Each folding propeller blade of a drone turns on a small bearing post, and we use 480 a year. The hub has a 12 mm seat 3 deep. A cover plate 6.35 thick, with a 12 mm hole right through, lies 16 above the hub's face. Between them sit the blade's root, 14 thick with a 12 mm hole, and two lined thrust washers of 1 mm. An M8 screw with a washer and lock nut runs through the middle and clamps hub and plate. At full speed the blade pulls sideways with about 6 kN, and this must not load the screw. The blade must stay stiff to turn by hand, so the plate has to keep pressing on the washers. It works in rain.

The pull should go from blade to hub and plate without touching the screw, so a sleeve fills the 12 mm holes and the M8 screw passes through with 0.1 to spare all round. At 6 kN the hub's seat takes about 3.2 kN, and the bending in the middle is 3.2 x 9.5 - 3 x 3.5 = 20 N m. With 11.95 outside and 8.2 inside that is about 155 MPa. The nut squeezes the sleeve as well: at 15 N m an M8 pulls about 9.4 kN, which over 59 mm2 adds 158 MPa. Together that is about 315 MPa. Cold-drawn 303 stainless, which yields at about 400, carries it; annealed bar, at about 240, does not. So the nut gets 15 N m and no more.

The length does the fine work. From the seat's floor to the top of the plate is 3 + 16 + 6.35 = 25.35. The sleeve is drawn at 25.30. With every part exactly to size, the nut then draws the plate down 0.05 before its washer meets the steel, and that presses the thrust washers.

But the parts vary by more than 0.05. Under a plate only 0.1 thin, a sleeve of 25.30 stands 0.05 proud, and nothing presses the washers. So one fixed length won't do, and each sleeve is faced to its own pivot: measure seat depth, washers, root and plate, face the sleeve to their sum, then take off a hundredth or two at a time until the blade is stiff to turn by hand with the nut tight.

303 cuts freely, so the sleeve is turned from cold-drawn bar, parted off at 25.8 and faced to the length its pivot needs. That leaves 0.45 over the 25.35 for parts that come out thick. The model shows the sleeve as fitted, at the 25.30 that suits parts exactly to size, because a blank would stand 0.45 proud of the plate, where the nut's washer lies. Its notes give the lathe the cold-drawn 303 and the 25.8, and the fitter the facing and the nut's 15 N m.

The model, in build123d:

```python
"""Pivot sleeve. Seated in yoke and clamp plate, it carries the blade's pull. Bolt and lock nut clamp it solid, with 15 N m at most; it is faced a little short, so that the plate presses the thrust washers.
Turned from cold-drawn 303 and parted off at 25.8; each sleeve is then faced to its own pivot."""

from build123d import *

YOKE_GAP = 16
CLAMP_T = 6.35
PIVOT_D = 12
PIVOT_DRAW = 0.05
PIVOT_SEAT = 3
UP = (Align.CENTER, Align.CENTER, Align.MIN)
outside = PIVOT_D - 0.05
bore = 8.2
length = PIVOT_SEAT + YOKE_GAP + CLAMP_T - PIVOT_DRAW   # as fitted, where every part is exactly to size; not the length to part off at

with BuildPart() as part:
    Cylinder(outside / 2, length, align=UP)
    Hole(bore / 2)

result = part.part
```
